Each spray boom on our greenhouse robot is an upright stainless pipe, 22 mm in diameter, held in a split clamp. The front half exists; please design the rear half that closes it. 60 a year.

Datum: the pipe's axis, level with the arm that carries the clamp. The front half is 48 mm wide, its joint face 0.5 mm ahead of the pipe's axis, reaching from 12.5 below the arm's axis to 23 above. It has M5 threads 17 mm either side of the pipe, 15 mm up. Two screw heads, 8.5 mm across, stand on its rear face at arm level, also at ±17.

If someone leans on the boom's top, the pipe pushes your half away with 1.7 kN. The grip must hold height and direction without marking the pipe. Wet, with chemicals.

The two screw heads at arm level decide the height: they reach 4.25 mm up, so the cap starts at 7 mm and ends flush with the front half at 23. That makes it 16 mm tall, with its holes in the middle.

It is milled from 6061 and anodised against the wet. The groove has the pipe's own 11 mm radius, so the grip is spread and does not dent the pipe. The joint face stops 0.5 mm behind the pipe's axis, which leaves a 1 mm gap between the halves, so the screws always squeeze the pipe and never close metal to metal.

Behind the pipe 5.5 mm remains. With 1.7 kN shared by two screws, the middle sees about 850 N × 11.5 mm = 9.8 N·m on 81 mm³, or 121 MPa. But since the gap stays open, the screws' own pull bends the cap too, and it must exceed 850 N each, or the pipe lifts when someone leans on it. The assembly drawing must therefore set them at 1.2 N·m, by torque wrench: about 1.2 N·m / (0.2 × 5 mm) = 1.2 kN each, so 13.8 N·m and 171 MPa, 62% of the 276 MPa at which 6061-T6 yields. Leaning then adds little. The 5 N·m that an M5 screw often gets would pull with about 5 kN each, put over 700 MPa on the middle and bend the cap for good. The 5.5 mm holes leave 3.25 mm to the groove.

The model, in FreeCAD:

```python
"""Clamp cap."""

import FreeCAD as App
import Part
from FreeCAD import Vector

AFT = Vector(0, 1, 0)
SIDES = (1, -1)
CLEAR = {3: 3.4, 4: 4.5, 5: 5.5, 6: 6.6, 8: 9.0}

PIPE_D = 22
CLAMP_W = 48
CLAMP_GAP = 0.5
CLAMP_SCREW_X = 17
CLAMP_CAP_Z = 15
CLAMP_CAP_H = 16
CLAMP_CAP_T = 16
CLAMP_SCREWS = [Vector(s * CLAMP_SCREW_X, CLAMP_GAP, CLAMP_CAP_Z) for s in SIDES]

low = CLAMP_CAP_Z - CLAMP_CAP_H / 2
thick = CLAMP_CAP_T
holes = [Part.makeCylinder(CLEAR[5] / 2, thick, p, AFT) for p in CLAMP_SCREWS]

clamp = Part.makeBox(CLAMP_W, thick, CLAMP_CAP_H, Vector(-CLAMP_W / 2, CLAMP_GAP, low))
clamp = clamp.cut(Part.makeCylinder(PIPE_D / 2, CLAMP_CAP_H, Vector(0, 0, low)))
for hole in holes:
    clamp = clamp.cut(hole)

result = clamp
Part.show(result)
```
